We're after the front cover of a driverless vehicle that slips under racks. 300 a year, and no large steel moulds.

Heights are from the floor, lengths from the turntable's axis. The body behind it ends at 298.5 ahead, 590 wide and 315 high. Four blocks glued inside the cover take the screws that hold it, so it needs no screw holes of its own. A bumper below has its top at 67. The vehicle spins on the spot, so stay within 480 mm of the axis. Nothing, buttons included, may be higher than 325.

A laser scanner behind the cover, 407 ahead, looks out at 212, through 180° and tipped 3° down, and needs a slit 12 high in the cover. Two light bars, 124 long and 22 high, sit at the same height, centred 105 either side. Each has two rows of lamps with 10 free between them, where the scanner looks out to the sides. On top go a stop button in the middle and two push buttons 95 either side, all for 22 mm panel holes. The stop button's head is 36 across and stands 20 off its surface. It gets bumped and wiped down.

ABS 3 mm thick, vacuum formed and then trimmed by router, needs only a cheap form. Flanks and roof taper 3° toward the front, so the cover draws off lengthwise.

The front is an arc of 470 radius with its tip 437 from the axis. With corners of 35 it stays within 444 as the vehicle spins. It starts at 300, for a 1.5 seam, and its lower edge at 68 clears the bumper by 1.

On the flat roof the stop button would reach about 330. A sunk ramp at 22° brings it down to 321 and faces it toward a person in front. Its three holes are 22.5.

One trimmed opening serves scanner and lights: 12 high over the middle 76 mm, and 22.2 high from 38 to 172 on each side. The scanner's plane drops only 1.6 on its way to the tip, and straight sideways it leaves the cover at 165, still inside the opening. Edges and ramp are well rounded, which helps the sheet to flow.

The part in CadQuery (millimetres):

```python
"""Nose, the front cover. The origin is on the floor under the turntable's axis, and ahead is -y."""

import math
import cadquery as cq

WIDTH = 590
HEIGHT = 320
SHELL_HALF = 300
END_R, END_TIP, END_CORNER, END_DRAFT = 470, 437, 35, 3  # the cover in plan
COVER_T, COVER_BOTTOM, COVER_TOP, COVER_EDGE = 3, 68, 314.5, 10
RAMP_Y, RAMP_ANGLE, RAMP_HALF, RAMP_FLANK, RAMP_BLEND = 350, 22, 180, 20, 25
PANEL_HOLE, BUTTON_X, BUTTON_DOWN = 22.5, 95, 38  # 22 mm panel series; DOWN is measured along the ramp
LIGHT_Z, SLIT_H, SLOT_FROM, SLOT_TO, SLOT_H, SLOT_R = 212, 12, 38, 172, 22.2, 5


def sin(angle):
    return math.sin(math.radians(angle))


def cos(angle):
    return math.cos(math.radians(angle))


def tan(angle):
    return math.tan(math.radians(angle))


RAMP = cq.Plane(
    origin=(0, -RAMP_Y, COVER_TOP - (RAMP_Y - SHELL_HALF) * tan(END_DRAFT)),
    xDir=(1, 0, 0),
    normal=(0, -sin(RAMP_ANGLE), cos(RAMP_ANGLE)),
)
NOSE_HOLES = [(0, -BUTTON_DOWN), (-BUTTON_X, -BUTTON_DOWN), (BUTTON_X, -BUTTON_DOWN)]


def end_plan(inset, back=0):
    """The nose's outline in plan, inset from the cover's face: sides with draft, two corners and the main arc."""
    centre = cq.Vector(0, END_R - END_TIP)
    way = cq.Vector(-sin(END_DRAFT), -cos(END_DRAFT))
    out = cq.Vector(cos(END_DRAFT), -sin(END_DRAFT))
    start = cq.Vector(WIDTH / 2 - END_CORNER / cos(END_DRAFT), -SHELL_HALF) - centre
    along = start.dot(way)
    corner = centre + start + way * (math.sqrt(along**2 - start.Length**2 + (END_R - END_CORNER) ** 2) - along)
    normal = (corner - centre).normalized()
    r = END_CORNER - inset
    points = [
        cq.Vector(WIDTH / 2 - inset / cos(END_DRAFT) + back * tan(END_DRAFT), back - SHELL_HALF),
        corner + out * r,
        corner + (out + normal).normalized() * r,
        corner + normal * r,
    ]
    right = [(p.x, p.y) for p in points]
    left = [(-x, y) for x, y in right]
    return (
        cq.Workplane("XY")
        .moveTo(*left[0])
        .lineTo(*right[0])
        .lineTo(*right[1])
        .threePointArc(right[2], right[3])
        .threePointArc((0, inset - END_TIP), left[3])
        .threePointArc(left[2], left[1])
        .close()
    )


def cover_form(inset, back=0, bottom=COVER_BOTTOM):
    """The cover's solid shape, inset from its face: flat shoulders beside a sunk ramp, under a rounded rim."""

    def height(y):
        return COVER_TOP - inset - (-y - SHELL_HALF) * tan(END_DRAFT)

    roof = (
        cq.Workplane("YZ", origin=(-400, 0, 0))
        .polyline([(-250, bottom), (-250, height(-250)), (-500, height(-500)), (-500, bottom)])
        .close()
        .extrude(800)
    )

    half, rise = RAMP_HALF + inset * tan(RAMP_FLANK / 2), 70
    top = half + rise / tan(RAMP_FLANK)
    profile = (
        cq.Sketch()
        .polygon([(-half, 0), (half, 0), (top, rise), (-top, rise), (-half, 0)])
        .vertices("<Y")
        .fillet(RAMP_BLEND + inset)
    )
    ramp_end = cq.Plane(origin=RAMP.toWorldCoords((0, 250, -inset)), xDir=(1, 0, 0), normal=RAMP.yDir * -1)
    roof = roof.cut(cq.Workplane(ramp_end).placeSketch(profile).extrude(500))
    roof = (
        roof.faces(">Z")
        .edges()
        .filter(lambda e: -499 < e.Center().y < -SHELL_HALF and abs(e.Center().x) < 390)
        .fillet(RAMP_BLEND - inset)
    )

    form = end_plan(inset, back).extrude(HEIGHT).translate((0, 0, bottom)).intersect(roof)
    walls = form.faces().filter(lambda f: abs(f.normalAt().z) < 0.01 and f.normalAt().y < 0)
    return walls.edges().filter(lambda e: e.BoundingBox().zmin > LIGHT_Z).fillet(COVER_EDGE - inset)


def light_slot():
    """The scanner's slit, between the slots for the lenses."""
    plane = cq.Workplane("XZ", origin=(0, -SHELL_HALF, LIGHT_Z))
    depth = END_TIP - SHELL_HALF
    slit = plane.rect(SLOT_FROM + SLOT_TO, SLIT_H).extrude(depth)
    slots = (
        plane.rarray(SLOT_FROM + SLOT_TO, 1, 2, 1)
        .rect(SLOT_TO - SLOT_FROM, SLOT_H)
        .extrude(depth)
        .edges("|Y")
        .fillet(SLOT_R)
    )
    return slit.union(slots)


panel_holes = (
    cq.Workplane(RAMP)
    .workplane(offset=-2 * COVER_T)
    .pushPoints(NOSE_HOLES)
    .circle(PANEL_HOLE / 2)
    .extrude(4 * COVER_T)
)
openings = light_slot()

shell = (
    cover_form(0)
    .cut(cover_form(COVER_T, 10, COVER_BOTTOM - 10))
    .cut(panel_holes)
    .cut(openings)
)

result = shell
```
